The middle of a patrol robot's wheel shows four M8 screw heads and the axle's end, and needs a cover that a mechanic can take off. It lies on the wheel's flat outer seat, 82 mm across, which is the datum; the screw heads stay 0.5 mm below it and so does the axle's end. Four M4 threads in the wheel, on a 60 mm circle, lie midway between the M8 heads. The tyre's side stands 20 mm proud of the seat, and the cover must stay well inside that so as not to catch on kerbs. It meets rain, grit and the odd kick. 400 covers a year.

Nothing stands proud of the seat, so a flat disc will do, with no hollow to machine. I turn it from 6061, 80 mm across, which leaves 1 mm of the seat showing all round. A moulded plastic cap would need a tool for 400 pieces a year, and would take kicks less well.

At 5 mm the disc is thick enough to sink the screw heads and still ends 15 mm inside the tyre's side. The four holes are counterbored by 2.5 mm. A button-head M4 screw is 2.2 mm high, so it disappears below the face, and 2.5 mm of metal remain under it. The counterbores are 11 mm wide, so dirt can be cleaned out round the 7.6 mm heads.

The outer edge is rounded by 2 mm, so that it has no corner to catch. Tumbling breaks the remaining edges, and anodising protects the surface.

The model, in build123d:

```python
"""Wheel cap."""

import math
from build123d import *

def sin(angle):
    return math.sin(math.radians(angle))


def cos(angle):
    return math.cos(math.radians(angle))


def tan(angle):
    return math.tan(math.radians(angle))


def ring(d, count, start=0, x=0, y=0):
    """Evenly spaced points on a pitch circle."""
    return [(x + d / 2 * cos(start + k * 360 / count), y + d / 2 * sin(start + k * 360 / count)) for k in range(count)]


CUT = Mode.SUBTRACT
CLEAR = {2.5: 2.9, 3: 3.4, 4: 4.5, 5: 5.5, 6: 6.6, 8: 9}  # ISO 273 medium
CAP_D = 80
CAP_T = 5
WHEEL_PCD = 60
CAP_SCREW_ANGLE = 16
CAP_SCREWS = ring(WHEEL_PCD, 4, CAP_SCREW_ANGLE)


def level(z):
    return Plane.XY.offset(z)


def outline(points):
    """A closed outline through (u, v) or (u, v, corner): a radius, or a chamfer if negative."""
    corners = []
    for before, here, after in zip(points[-1:] + points[:-1], points, points[1:] + points[:1]):
        p, size = Vector(*here[:2]), here[2] if len(here) > 2 else 0
        a, b = (Vector(*before[:2]) - p).normalized(), (Vector(*after[:2]) - p).normalized()
        half = a.get_angle(b) / 2
        reach = size / tan(half) if size > 0 else -size
        crest = p + (a + b).normalized() * (size / sin(half) - size) if size > 0 else None
        corners.append((p + a * reach, crest, p + b * reach))
    with BuildSketch() as sketch:
        with BuildLine():
            for (start, crest, end), following in zip(corners, corners[1:] + corners[:1]):
                if crest is not None:
                    ThreePointArc(start, crest, end)
                elif (end - start).length > 1e-6:
                    Line(start, end)
                if (following[0] - end).length > 1e-6:
                    Line(end, following[0])
        make_face()
    return sketch.sketch


def circles(d, points=((0, 0),)):
    with BuildSketch() as sketch:
        with Locations(*points):
            Circle(d / 2)
    return sketch.sketch


def pad(plane, sketch, amount, mode=Mode.ADD, taper=0):
    extrude(plane * sketch, amount=abs(amount), dir=plane.z_dir * math.copysign(1, amount), taper=taper, mode=mode)


def turned(points, mode=Mode.ADD):
    """A body of revolution about z through (diameter, z) or (diameter, z, corner)."""
    revolve(Plane.XZ * outline([(p[0] / 2, *p[1:]) for p in points]), Axis.Z, mode=mode)


def holes(plane, points, d, depth):
    pad(plane, circles(d, points), -depth, CUT)


def counterbored(plane, points, d, depth, head, sunk):
    holes(plane, points, CLEAR[d], depth)
    holes(plane, points, head, sunk)


with BuildPart() as part:
    turned([(0, 0), (CAP_D, 0), (CAP_D, CAP_T, 2), (0, CAP_T)])
    counterbored(level(CAP_T), CAP_SCREWS, 4, CAP_T, 11, 2.5)

result = part.part
```
